A fan on the generator's own shaft draws cooling air through the windings and throws it out sideways. Distances run along the shaft, from the end face of the drive hub.

- Heat to remove: 19 kW. At a 30 K rise that takes 19 / (1.1 × 30) = 0.58 m³/s.
- Shaft seat: 100.08 mm, from 0 to a collar at 95 mm. A key 28 mm wide stands 6 mm above it, up to 75 mm.
- Air arrives through a 380 mm eye in a fixed plate at 101 mm.
- It leaves between ten fixed ribs, whose inner faces lie on a radius of 290 mm.
- At assembly the fan, already on the shaft, passes through a 488 mm bore.
- Speed: 1,800 rpm, with 2,250 rpm at overspeed.
- Quantity: 300 a year.

Three hundred a year suits a sand casting, and aluminium A356 keeps the spinning mass low. The outside is 480 mm, which leaves 4 mm all round in the 488 mm bore.

A disc at the drive end carries eleven straight radial blades, 84 mm long and 80 mm high. They end 6 mm short of the eye plate. At 0.58 m³/s the air's outward speed at the rim is 0.58 / (π × 0.48 × 0.08) = 4.8 m/s. The blades also carry it round, at close to the rim's own π × 0.48 × 30 = 45 m/s. The flow itself must be tested. With eleven blades and ten ribs, no two blades pass a rib at the same moment.

The blades thin from 9 mm at the root to about 5 mm, so the pattern draws from the sand. The disc grows from 12 mm under them to 16 mm at the hub, so that metal from the hub's riser can feed their roots.

The hub is faced, then bored to 100 mm for a 0.08 mm shrink fit. Aluminium outgrows steel, and a 73 K rise would use that up, so a keyway takes the drive.

CAD program (build123d, mm):

```python
"""Rotor fan."""

from build123d import *

CUT = Mode.SUBTRACT


def row(count, pitch, middle=0):
    return [middle + (k - (count - 1) / 2) * pitch for k in range(count)]


CAST_FILLET = 3
HUB_SEAT = 100
HUB_NECK = 136
BLOWER_Z = (95, 190)
BLOWER_D = 480
BLOWER_BACK = 3
BLOWER_BLADES = 11
BLOWER_DISC, BLOWER_BLADE = (12, 16), (84, 9)  # the disc thickens toward the hub, through which it feeds the blades' roots
BLOWER_LENGTH = BLOWER_Z[1] - BLOWER_Z[0]
KEY, KEY_DEPTH = (28, 16, 160), 10  # DIN 6885 A
KEYWAY = (KEY[0] + 0.04, KEY[1] - KEY_DEPTH + 0.4)


def oblong(x0, x1, y0, y1):
    return [(x0, y0), (x1, y0), (x1, y1), (x0, y1)]


def prism(outline, depth, plane=Plane.XY, corner=0, mode=Mode.ADD):
    with BuildSketch(plane) as sketch:
        Polygon(*outline, align=None)
        if corner:
            fillet(sketch.vertices(), corner)
    extrude(sketch.sketch, amount=depth, dir=plane.z_dir, mode=mode)


def block(xs, ys, zs, corner=0, mode=Mode.ADD):
    prism(oblong(*sorted(xs), *sorted(ys)), abs(zs[1] - zs[0]), Plane.XY.offset(min(zs)), corner, mode)


def turned(profile, plane=Plane.XY, mode=Mode.ADD):
    """Revolves (radius, height) or (radius, height, corner radius) about the plane's normal."""
    with BuildSketch(Plane(plane.origin, plane.x_dir, -plane.y_dir)) as sketch:
        Polygon(*[p[:2] for p in profile], align=None)
        for p in profile:
            if len(p) > 2:
                fillet(sketch.vertices().sort_by_distance((*p[:2], 0))[0], p[2])
    revolve(sketch.sketch, Axis(plane.origin, plane.z_dir), mode=mode)


def blend_roots(casting):
    """Fillets round the feet of the ribs that stand on a casting's faces."""
    fillet([edge for face in casting.faces().filter_by(GeomType.PLANE) for wire in face.inner_wires() if len(wire.edges()) > 1 for edge in wire.edges()], CAST_FILLET)


def keyway(seat, z0, z1):
    block(row(2, KEYWAY[0]), (0, seat / 2 + KEYWAY[1]), (z0, z1), mode=CUT)


def rotor_fan_casting(bore, stock=0):
    r, hub = BLOWER_D / 2, HUB_NECK / 2
    face, root = [BLOWER_BACK + t for t in BLOWER_DISC]
    with BuildPart() as casting:
        turned([(bore / 2, -stock), (hub + 2, -stock), (hub + 2.5, BLOWER_BACK, 2), (r + stock, BLOWER_BACK), (r + 0.8 * stock, face), (r - 95, face), (hub + 2, root, 8),
                (hub - 2 * stock / (BLOWER_LENGTH - root), BLOWER_LENGTH + stock), (bore / 2, BLOWER_LENGTH + stock)])
        with BuildSketch(Plane.XY.offset(face)):
            with PolarLocations(r - 47, BLOWER_BLADES):
                SlotOverall(*BLOWER_BLADE)
        extrude(amount=BLOWER_LENGTH - face, taper=1.5)
        blend_roots(casting)
    return casting.part


casting = rotor_fan_casting(HUB_SEAT)
with BuildPart() as fan:
    add(casting)
    keyway(HUB_SEAT, 0, BLOWER_LENGTH)

result = fan.part
```
